Design the frame that stands across a small boat at x 2880, just ahead of its steering gear, and supports the deck. Heights count from the keel's underside: the hull's inside is at 362 on the centreline and the deck's underside at 744, both formed shells that vary by 2.5 mm, and a joint ring narrows the opening to 700 mm between 550 and 576. A steering plate bolts to its aft face with three M6 bolts at height 462, y −55, 10 and 75, and needs some adjustment; it pushes sideways with 180 N, while the deck bears down with 500 N in a knock-down. Hands, leads and a 16 mm hose must pass, bilge water must drain along the bottom at y ±150, and 20 are needed a year.

A flat frame with a curved outline suits routed plywood, here 9 mm thick and sealed with epoxy varnish, since its foot stands in bilge water.

The outline stays 4 mm inside both shells. Filled adhesive below and a cast packing above take up their scatter, so no frame needs fitting by hand. It steps in to pass the joint ring.

Two windows of 240 × 170 mm, centred at y ±150 and height 605, let hands, leads and hose through. About 50 mm of wood remains above them. With 500 N over one window, taken as a beam held at both ends, that rail sees 15 N m, or 4 MPa. A 60 mm post stands between the windows.

Below height 520 the frame is solid, apart from the drains, and there the steering plate bolts on. Its holes are 10 mm for M6, so the plate can be lined up first. The drains are cut to a 20 mm radius, which leaves 16 mm after a 4 mm lining of adhesive.

The part in CadQuery (millimetres):

```python
"""Steering bulkhead, drawn lying flat: x runs to starboard from the centreline (the brief's y), y up from the keel's underside, and z aft from the middle of the plywood."""

import math
import cadquery as cq

LENGTH = 3556
SHEER_AT_BOW, SHEER_FALL = 626, 1.25  # the sheer is one plane, on which the shells are trimmed
PLAN = [(95, 54), (640, 21), (1630, 6.2), (12200, 0), (7100, -6.4)]  # the flange's edge from the stem aft: radius, heading at its end
FLANGE_OUT, FLANGE_WIDE, FLANGE_T = 30, 46, 10
FLANGE_REBATE = 6.15
REBATE_GLUE = 0.15
SEAL_GAP = 5
FLANGE_TOP = SEAL_GAP / 2 + FLANGE_T
RIM = FLANGE_TOP - FLANGE_REBATE + REBATE_GLUE  # the shells' edges lie this far from the sheer
HULL_T = 4
KEEL_LINE, RUN_START, RUN_ANGLE, RUN_BLEND = 326, 2220, 2.75, 290  # the bottom is level, then rises in a straight run
FOREFOOT = 1120  # from the stem head to where the stem meets the level bottom
HULL_ROWS = [(30, 0.70, 0.48, 0.34, 0.20, 0.45, 0.85), (500, 0.78, 0.62, 0.42, 0.23, 0.48, 0.86), (1300, 0.90, 0.86, 0.56, 0.30, 0.56, 0.90), (2200, 0.94, 0.94, 0.66, 0.34, 0.62, 0.96), (3700, 0.95, 0.93, 0.70, 0.36, 0.62, 0.98)]
HULL_SWEEP = (0.09, 0.24, 0.52, 1)  # how far each line starts aft of the stem head, as a share of the forefoot
DECK_T, DECK_EDGE = 3.5, 18
DECK_H = 184  # above the sheer, aft
STERN_FLAT, STERN_LEAN = 3040, 15  # aft of this x the deck's sides are plane
DECK_LEAN = [(30, 12), (400, 19), (1030, 23), (1700, 28), (2370, 27), (2750, 21), (STERN_FLAT, STERN_LEAN)]  # x, tumblehome
TUBE_ENDS = (368, 510)
TUBE_FLANGE = (68, 8)
STEERING_BOLT_HOLE = 10
STEERING_DROP = 60
STEERING_BOLT_Y = (-55, 10, 75)
BULKHEAD_T = 9
BOND_GAP = 4  # round each bulkhead: filled adhesive takes up the formed shells' scatter, 2.5 either way
BULKHEADS = {900: (140, 565, 220, 240), 1730: (168, 565, 280, 260), 2340: (168, 550, 280, 300), 2880: (150, 605, 240, 170)}  # x: its windows' y, z, width, height
LIMBER_R, LIMBER_Y = 16, [(0,), (-155, 0, 155), (-155, 0, 155), (-150, 150)]  # waterways on the hull's bottom, through each bulkhead from the bow aft


def sin(degrees):
    return math.sin(math.radians(degrees))


def cos(degrees):
    return math.cos(math.radians(degrees))


def tan(degrees):
    return math.tan(math.radians(degrees))


# the shells and all that stands on deck are drawn from the sheer
SHEER = cq.Plane((0, 0, SHEER_AT_BOW), (cos(SHEER_FALL), 0, -sin(SHEER_FALL)), (sin(SHEER_FALL), 0, cos(SHEER_FALL)))


def to_port(p):
    return cq.Vector(p.x, -p.y, p.z)


def fair(rows, x):
    """The values at x on smooth curves through rows of (x, values...), level at both ends."""
    x = min(max(x, rows[0][0]), rows[-1][0])
    k = max(i for i in range(len(rows) - 1) if rows[i][0] <= x)
    step = rows[k + 1][0] - rows[k][0]
    t = (x - rows[k][0]) / step
    slope = lambda i, c: (rows[i + 1][c] - rows[i - 1][c]) / (rows[i + 1][0] - rows[i - 1][0]) * step if 0 < i < len(rows) - 1 else 0
    return [(1 + 2 * t) * (1 - t) ** 2 * rows[k][c] + t * (1 - t) ** 2 * slope(k, c) + t * t * (3 - 2 * t) * rows[k + 1][c] + t * t * (t - 1) * slope(k + 1, c) for c in range(1, len(rows[0]))]


def plan_at(run, inset=0):
    """The point that lies inset from the starboard edge, run along it from the stem (port if negative)."""
    left, point, heading = abs(run), cq.Vector(0, 0, 0), 90
    outward = lambda a: cq.Vector(-sin(a), cos(a), 0)
    for radius, end in PLAN:
        turn = min(math.degrees(left / radius), heading - end)
        point = point + (outward(heading - turn) - outward(heading)) * radius
        left, heading = left - math.radians(turn) * radius, heading - turn
    point = point + cq.Vector(cos(heading), sin(heading), 0) * left - outward(heading) * inset
    return point if run >= 0 else to_port(point)


PLAN_RUNS = [0]
for (radius, end), (_, start) in zip(PLAN, [(0, 90), *PLAN]):
    PLAN_RUNS.append(PLAN_RUNS[-1] + radius * math.radians(start - end))


def run_to(x):
    """How far along the edge a place on its straight aft part lies."""
    return PLAN_RUNS[-1] + (x - plan_at(PLAN_RUNS[-1]).x) / cos(PLAN[-1][1])


def stations(end, count):
    """Runs from the stem to end, close together at the bow."""
    return [end * (0.1 * k / count + 0.9 * (k / count) ** 2) for k in range(count + 1)]


def bottom(x):
    """Height of the hull's underside on the keel plank."""
    past = x - RUN_START + RUN_BLEND / 2
    return KEEL_LINE + tan(RUN_ANGLE) * (0 if past < 0 else past ** 2 / (2 * RUN_BLEND) if past < RUN_BLEND else x - RUN_START)


def hull_point(run, v):
    """A point of the hull's skin: v is 0 on the rim and 1 on the edge of the keel plank."""
    rim = plan_at(run, FLANGE_OUT) - cq.Vector(0, 0, RIM)
    *shares, topside, bilge = fair(HULL_ROWS, rim.x)
    lag = FOREFOOT * max(0, 1 - (rim.x - FLANGE_OUT) / 2600) ** 2
    keel_x = rim.x + lag
    depth = lambda x: SHEER.toLocalCoords(cq.Vector(x, 0, bottom(keel_x) + (bottom(keel_x + 1) - bottom(keel_x)) * (x - keel_x)))
    guides = [rim]
    for share, sweep, deep in zip(shares, HULL_SWEEP, (topside, bilge, 1, 1)):
        floor = depth(rim.x + lag * sweep)
        guides.append(cq.Vector(rim.x + (floor.x - rim.x) * deep, rim.y * share, rim.z + (floor.z - rim.z) * deep))
    return sum((p * (math.comb(4, k) * v ** k * (1 - v) ** (4 - k)) for k, p in enumerate(guides)), cq.Vector(0, 0, 0))


def hull_inward(run, v):
    return (hull_point(run, v + 0.001) - hull_point(run, v - 0.001)).cross(hull_point(run + 0.5, v) - hull_point(run - 0.5, v)).normalized()


def solid_of(faces):
    return cq.Solid.makeSolid(cq.Shell.makeShell(faces)).fix()


def hull_body(wall, above):
    """The hull as a solid, wall inside its skin, carried on to a height above the rim."""
    runs, end = stations(run_to(LENGTH + 60), 48), LENGTH + 50
    skin = lambda run, v: hull_point(run, v) + hull_inward(run, v) * wall
    lines = [[skin(run, k / 16) for run in runs] for k in range(17)]
    ways = [skin(run, -0.01) - skin(run, 0.01) for run in runs]
    raised = [[p + way * ((height - RIM - p.z) / way.z) for p, way in zip(lines[0], ways)] for height in (above, above / 2)]
    halves = []
    for line in raised + lines:
        last = line[-1] - line[-2]
        points = [*line[:-1], line[-1] + last * ((end - line[-1].x) / last.x)]
        first = cq.Vector(0, (line[1].y - line[0].y) / runs[1], 0)
        half = cq.Edge.makeSpline(points, tangents=[first, last * (1 / (runs[-1] - runs[-2]))], parameters=runs, scale=False)
        halves.append(cq.Wire.assembleEdges([half]))
    starboard = cq.Solid.makeLoft(halves).Faces()[0]
    port = starboard.mirror("XZ")
    stem, *between, aft = sorted(starboard.Edges(), key=lambda e: e.Center().x)
    decks = [cq.Face.makeRuledSurface(edge, edge.mirror("XZ")) for edge in (*between, aft)]
    return solid_of([starboard, port, *decks])


def deck_body(x, grow, low):
    """The deck near x, where its top is level, as a solid, grow outside its skin."""
    runs = stations(run_to(STERN_FLAT), 44)
    runs = [-run for run in runs[:0:-1]] + runs

    def level(h):
        points = []
        for run in runs:
            lean = fair(DECK_LEAN, plan_at(run, FLANGE_OUT).x + 10 * (abs(run) == runs[-1]))[0]
            points.append(plan_at(run, FLANGE_OUT + (h - RIM) * tan(lean) - grow / cos(lean)) + cq.Vector(0, 0, h))
        way = cq.Vector(cos(PLAN[-1][1]), sin(PLAN[-1][1]), 0)
        side = cq.Edge.makeSpline(points, tangents=[to_port(way) * -1, way], parameters=runs, scale=False)
        return side, cq.Edge.makeLine(points[-1], points[0])

    levels = [level(low), level(DECK_H + 12)]
    faces = [cq.Face.makeRuledSurface(lower, upper) for lower, upper in zip(*levels)]
    faces += [cq.Face.makeFromWires(cq.Wire.assembleEdges(edges)) for edges in levels]
    room = cq.Workplane("XY", origin=(x, 0, DECK_H + grow)).rect(200, 1000).extrude(-500)
    return (
        cq.Workplane(obj=solid_of(faces))
        .intersect(room)
        .faces(">Z")
        .edges("not |Y")
        .fillet(DECK_EDGE + grow)
        .val()
    )


def slice_of(body, x):
    """The face in which a bulkhead's plane cuts a body that is drawn from the sheer: x runs across the boat and y up."""
    across_hull = cq.Plane((x, 0, 0), (0, 1, 0), (1, 0, 0))
    placed = body.moved(cq.Location(across_hull).inverse * cq.Location(SHEER))
    return placed.intersect(cq.Face.makePlane(3000, 3000)).Faces()[0]


def plate(section):
    """Plywood that fills a section but for the bond round it."""
    return cq.Workplane("XY").newObject(section.outerWire().offset2D(-BOND_GAP)).toPending().extrude(BULKHEAD_T)


STEERING_TOP = TUBE_ENDS[1] - TUBE_FLANGE[1]

x = sorted(BULKHEADS)[3]
y, z, width, height = BULKHEADS[x]

# The hull's and the deck's inside at the bulkhead's narrow face, the breadth between the flanges, and the height at which the bond ends under them
narrow = x + BULKHEAD_T / 2
hull = slice_of(hull_body(HULL_T, 35), narrow)
deck = slice_of(deck_body(x, -DECK_T, -35), narrow)
knee = plan_at(PLAN_RUNS[-1], FLANGE_WIDE + 2)
inside_flange = 2 * (knee.y + (narrow - knee.x) * tan(PLAN[-1][1]))
step = SHEER_AT_BOW - narrow * tan(SHEER_FALL) - FLANGE_TOP - 5

between_flanges = cq.Workplane("XY", origin=(0, step - 2, 0)).box(inside_flange, 1000, BULKHEAD_T, centered=(True, False, False))
under_flanges = cq.Workplane("XY").box(1000, step, BULKHEAD_T, centered=(True, False, False))
outline = (
    plate(deck)
    .intersect(between_flanges)
    .union(plate(hull).intersect(under_flanges))
    .edges("|Z")
    .filter(lambda e: abs(e.Center().y - step) < 0.1 and abs(e.Center().x) < inside_flange / 2 + 0.1)
    .fillet(3.5)
)

# The limber holes
limbers = [(a, hull.intersect(cq.Edge.makeLine(cq.Vector(a, 0, 0), cq.Vector(a, 1000, 0))).BoundingBox().ymin) for a in LIMBER_Y[3]]
waterways = cq.Workplane("XY").pushPoints(limbers).circle(LIMBER_R + BOND_GAP).extrude(BULKHEAD_T)

windows = cq.Workplane("XY").pushPoints([(-y, z), (y, z)]).rect(width, height).extrude(BULKHEAD_T).edges("|Z").fillet(50)

bolts = (
    cq.Workplane("XY")
    .pushPoints([(a, STEERING_TOP - STEERING_DROP * 2 / 3) for a in STEERING_BOLT_Y])
    .circle(STEERING_BOLT_HOLE / 2)
    .extrude(BULKHEAD_T)
)

frame = outline.cut(waterways).cut(windows).cut(bolts).translate((0, 0, -BULKHEAD_T / 2))

result = frame
```
